Cooling water for a grinding cut runs down through an iron spindle housing, and takes the spindle's heat with it. Nickel plating protects the iron at the way's two ends; between them it must not touch the water. This piece lines one of the housing's two water ways.

- Way: drilled 6.2 mm, straight, through a housing 212 tall. Its top 12 mm are opened to 9 mm and tapped M10 x 1 for the fitting.
- Below, a nozzle pipe enters the way and ends 8 above the housing's lower face.
- Above, a screwed fitting ends 7 below the upper face.
- Flow 1 L/min at 0.3 MPa, purified water.
- Heat must pass from the iron into the water.
- It stays in for the housing's life; 80 are needed a year.

The liner must resist purified water, fill the bore closely and pass heat. Drawn 304 tube of 6 x 1 mm does all three, and needs only sawing to length, deburring and passivating.

Outside, 6 mm in a 6.2 mm hole leaves 0.1 mm all round for adhesive, which fixes the tube and seals off the iron between the ends. A film that thin still lets heat through. The tube's top 4.5 mm stand free in the fitting's wider hole, where the plating protects the iron.

Inside, 4 mm gives 12.6 mm², so 1 L/min flows at 1.3 m/s. The pressure stresses the wall by under 1 MPa; the 1 mm is there for handling and sawing.

Between nozzle pipe and fitting lie 212 - 8 - 7 = 197 mm. The tube is 196 long, which leaves 0.5 mm at each end, so that neither part pushes on it when it is screwed or plugged in.

CAD program (FreeCAD, mm):

```python
"""Water tube."""

import FreeCAD as App
import Part
from FreeCAD import Vector

NOZZLE_D = 6
WATER_TUBE_L = 196
HOSE_BORE = 4

d = NOZZLE_D
bore = HOSE_BORE
height = WATER_TUBE_L

ring = Part.makeCylinder(d / 2, height).cut(Part.makeCylinder(bore / 2, height))

result = ring
Part.show(result)
```
